A caster hangs under the deck of a 430 g classroom robot car on a flat beam, and two posts join that beam to the deck. The deck's underside is the datum; the beam's top face lies parallel, 13.97 mm below it. Both plates are 3.175 mm thick and have a cross-shaped hole on the post's axis, 7.64 mm tip to tip with 3.3 mm arms. From below, a second clip of the same sheet, turned a quarter, snaps into each of these holes in the beam, and the legs of each clip straddle the other's 3.175 mm body. If the car is dropped on its nose, each post is pushed up with about 42 N. Pupils must be able to put the posts in and pull them out by hand, many times over. We need 1,000 a year.

Compression in a drop and repeated snapping set this part. Acetal sheet of 3.175 mm fits the hole arms, and laser cutting gives the whole outline, barbs included.

The body is 13.97 mm long and 10 mm wide, so its shoulders bear on the plates beyond the holes. A prong pair stands on each end. The slot between the legs is 3.96 mm wide and runs 2.5 mm into the body. With it, each leg is 6.075 mm long to the barb: 3.575 mm of that is 1.835 mm wide, and the 2.5 mm in the body is 3.02 mm wide for 0.52 mm, then widens to 5 mm round the slot's end. With x measured from the barb, 3∫x²/width³ dx over those 2.5 mm is 4.68. The strain peaks at the shoulder, at 1.5 x 0.215 x 3.575/(1.835² x (3.575³/1.835³ + 4.68)) = 2.8 %, just within the 3 % or so that acetal bears in frequent snapping if its corners are rounded. The corner at the shoulder is sharp, which raises the strain there and could start a crack. So cut clips must be snapped in and out a few hundred times before the first batch; if they crack, the slot must run 4 mm into the body, which lowers the 2.8 % to 1.8 %. Legs that started at the shoulder would strain over 4 %.

The slots leave 6.04 x 3.175 = 19 mm² of body, so 42 N gives 2.2 MPa.

CAD program (CadQuery, mm):

```python
"""Long H clip, the post between beam and deck. y runs up: the beam's top face is y = 0, the deck's underside y = 13.97."""

import math
import cadquery as cq

T = 3.175  # every plate, beam and clip
PITCH = 17.145  # cross to cross, and the width of a beam
PRONG_W, PRONG_L = 7.63, 5.25
PRONG_ROOT_R = 1.98
ROOT_MEDIUM = 2.5
BARB, LEAD_ANGLE = 0.22, 17.5  # the barb's height and its lead-in
TAKE_UP, CATCH = 0.1, 0.4  # its return ramp starts inside the plate and ends past it, so that it grips thin and thick sheet
BARB_AT = T + CATCH
PRONG_TAPER = (PRONG_L - BARB_AT) * math.tan(math.radians(LEAD_ANGLE))
SHOULDER_W = 10
H_LONG = PITCH - T
SHEET = cq.Plane.XY(origin=(0, 0, -T / 2))  # underside of a flat piece


def mirrored(half):
    """A closed outline from its right half."""
    return [*half, *[(-x, y) for x, y in reversed(half) if x]]


def spot(x, y, turn=0):
    return cq.Workplane(SHEET).transformed(offset=(x, y, 0), rotate=(0, 0, turn))


def add_prongs(body, *places, root=ROOT_MEDIUM, root_r=PRONG_ROOT_R):
    """A barbed prong pair on the shoulder at each place, pointing along the place's +y. Its return ramps draw the shoulder onto the plate, and a firm pull frees it."""
    edge = PRONG_W / 2
    outline = mirrored([(edge, 0), (edge, T - TAKE_UP), (edge + BARB, BARB_AT), (edge + BARB - PRONG_TAPER, PRONG_L)])
    for place in places:
        prongs = place.polyline(outline).close().extrude(T)
        slot = place.center(0, PRONG_L - root).slot2D(2 * PRONG_L, 2 * root_r, 90).extrude(T)
        body = body.union(prongs).cut(slot)
    return body


length = H_LONG

clip = (
    cq.Workplane(SHEET)
    .center(0, length / 2)
    .rect(SHOULDER_W, length)
    .extrude(T)
    .edges("|Z")
    .fillet(0.5)
)
clip = add_prongs(clip, spot(0, length), spot(0, 0, 180))

result = clip
```
